- Closes the centre of a pool robot's wheel and hides the axle's end. Datum: the wheel's outer face, depths inward.
- The wheel offers a recess 29.5 mm across and 2 mm deep, then a pocket about 27.5 mm across down to 10 mm.
- The pocket's floor is 2 mm thick. It has three windows at 120°, each 3.4 mm wide, from 9.1 to 12.3 mm radius.
- Inside stand a washer of 8 mm radius and the axle's end, 4.5 mm deep.
- The wheel's face is the robot's widest point and rubs along walls, so nothing may stand proud.
- Sun and chlorinated water. Fitted by thumb, without tools.
- 160,000 a year.

Fitted by thumb and never proud of the wheel: that means a flush disc with snap legs. The disc is 29 mm across and 2 mm thick, so it fills its recess and has 0.25 mm of play all round. ASA stands the sun.

Three legs reach through the windows, and their barbs catch under the pocket's floor with a lap of 0.5 mm. Each leg is about 1.4 mm thick at its root and bends over 10 mm. Snapping in strains it by 1.5 x 1.4 x 0.5 / 10² = 1.05 %, which ASA takes for the few times a cap is fitted. The legs stand outside the washer.

A barb is an undercut. I notch the disc's edge above each leg, so that blades of the mould reach through and form the barbs. The tool then needs no slides. For the blades to draw, each leg's outer face leans outward on its way down, from 11.9 mm off the axis at the disc to 12.05 mm at the barb, and the notch reaches in as far as the face's start. A thicker root, out to 12.2 mm, would make the face run inward by 0.15 mm and lock the blades in.

The part in FreeCAD (millimetres):

```python
"""Hub cap. Each leg's barb is formed through the notch above it."""

import math
import FreeCAD as App
import Part
from FreeCAD import Vector

DRAFT = 1.0  # degrees
FINE_DRAFT = 0.6  # ribs, bosses and bores
CAP_D, CAP_T, CAP_POCKET = 29, 2, 10
CAP_LEG_W, CAP_BARB = 2.8, 0.6


def tan(degrees):
    return math.tan(math.radians(degrees))


def block(x0, x1, y0, y1, z0, z1, draft=DRAFT):
    """A box with these sizes at z0, which narrows toward z1."""
    wires = []
    for z, less in ((z0, 0), (z1, abs(z1 - z0) * tan(draft))):
        wires.append(Part.makePolygon([
            Vector(x0 + less, y0 + less, z),
            Vector(x1 - less, y0 + less, z),
            Vector(x1 - less, y1 - less, z),
            Vector(x0 + less, y1 - less, z),
            Vector(x0 + less, y0 + less, z),
        ]))
    return Part.makeLoft(wires, True, True)


def about_z(shape, *angles):
    return [shape.rotated(Vector(0, 0, 0), Vector(0, 0, 1), angle) for angle in angles]


CAP_LEGS = (90, 210, 330)

r, catch = CAP_D / 2 - 2.3, -CAP_POCKET - 2.1
root = r - 0.3  # from here a leg's outer face leans out to its barb, so that the mould's blade draws through the notch
leg = [(r - 1.7, -1), (r - 1.3, catch - 2), (r - 0.3, catch - 2), (r + CAP_BARB, catch - 0.4), (r + CAP_BARB, catch), (r - 0.15, catch), (root, -1)]

cap = Part.makeCone(CAP_D / 2, CAP_D / 2 - CAP_T * tan(FINE_DRAFT), CAP_T, Vector(0, 0, -CAP_T))
cap = cap.makeFillet(0.5, [e for e in cap.Edges if e.CenterOfMass.z > -0.01])

notch = Part.makeBox(CAP_D - root, CAP_LEG_W + 0.2, CAP_T + 2, Vector(root, -CAP_LEG_W / 2 - 0.1, -CAP_T - 1))
for shape in about_z(notch, *CAP_LEGS):
    cap = cap.cut(shape)

profile = Part.makePolygon([Vector(x, -5, z) for x, z in leg + leg[:1]])
leg_solid = Part.Face(profile).extrude(Vector(0, 10, 0))
leg_solid = leg_solid.common(block(0, CAP_D, -CAP_LEG_W / 2, CAP_LEG_W / 2, -0.5, catch - 3))
cap = cap.multiFuse(about_z(leg_solid, *CAP_LEGS)).removeSplitter()

result = cap
Part.show(result)
```
